Every welding robot we ship needs a plate on its forearm for the name and rating.

- It sits on a flat pad on the side of a painted aluminium tube. The usable flat is about 90 × 45 mm, with raised flanges at both ends.
- The pad has four M3 threads, 72 mm apart lengthwise and 34 mm apart across, centred on the plate.
- Button-head screws, 5.7 mm across the head, 6 mm long; the threads are 6 mm deep.
- It must stay put and legible through spatter, grinding dust and hosing, and have no corner that snags a sleeve.
- It carries no load.
- 1,000 a year.

With no load to carry, the plate only has to lie flat and last. I use 1.21 mm aluminium 5052, laser-cut and painted. It resists damp well, and on an aluminium tube it makes no corroding pair.

At 82 × 44 it fills most of the pad and still clears the flanges. The holes sit 5 mm in from every edge, so a 5.7 mm screw head keeps about 2 mm of plate outside it. They are 3.4 across, which absorbs the scatter of the tapped holes. The corners have a 3 mm radius so that they don't catch.

Thin sheet also leaves the 6 mm screws nearly 5 mm of thread without bottoming.

A plain painted sheet would show neither name nor rating. Both are engraved through the dark paint, 0.2 mm into the metal, before the plate is fitted, so that they stay legible when the paint wears. Four lines, in capitals over 4 mm high, give the name, the payload of 10 kg, the reach of 1,450 mm and the motors' 200 V AC. They keep clear of the screw heads.

CAD program (CadQuery, mm):

```python
"""Name plate. Its centre lies at x = 285, y = 0, as x is measured along the forearm; its back is on z = 0."""

import cadquery as cq

CLEARANCE = {3: 3.4, 4: 4.5, 5: 5.5, 6: 6.6, 8: 9, 10: 11}
THIN = 1.21

NAME_SCREWS = [(249, -17), (249, 17), (321, -17), (321, 17)]
NAME_LINES = [("ARC WELDING ROBOT", 10.5), ("PAYLOAD 10 kg", 3.5), ("REACH 1450 mm", -3.5), ("200 V AC", -10.5)]  # each with the y of its middle
LETTER_SIZE, ENGRAVED = 6, 0.2  # the depth is in the metal, below the paint

plate = (
    cq.Workplane("XY")
    .center(285, 0)
    .rect(326 - 244, 22 + 22)
    .extrude(THIN)
    .edges("|Z")
    .fillet(3)
)
screws = cq.Workplane("XY").pushPoints(NAME_SCREWS).circle(CLEARANCE[3] / 2).extrude(THIN)
plate = plate.cut(screws)

for words, y in NAME_LINES:
    letters = cq.Workplane("XY", origin=(285, y, THIN)).text(words, LETTER_SIZE, -ENGRAVED, combine=False, font="Arial")
    plate = plate.cut(letters)

result = plate
```
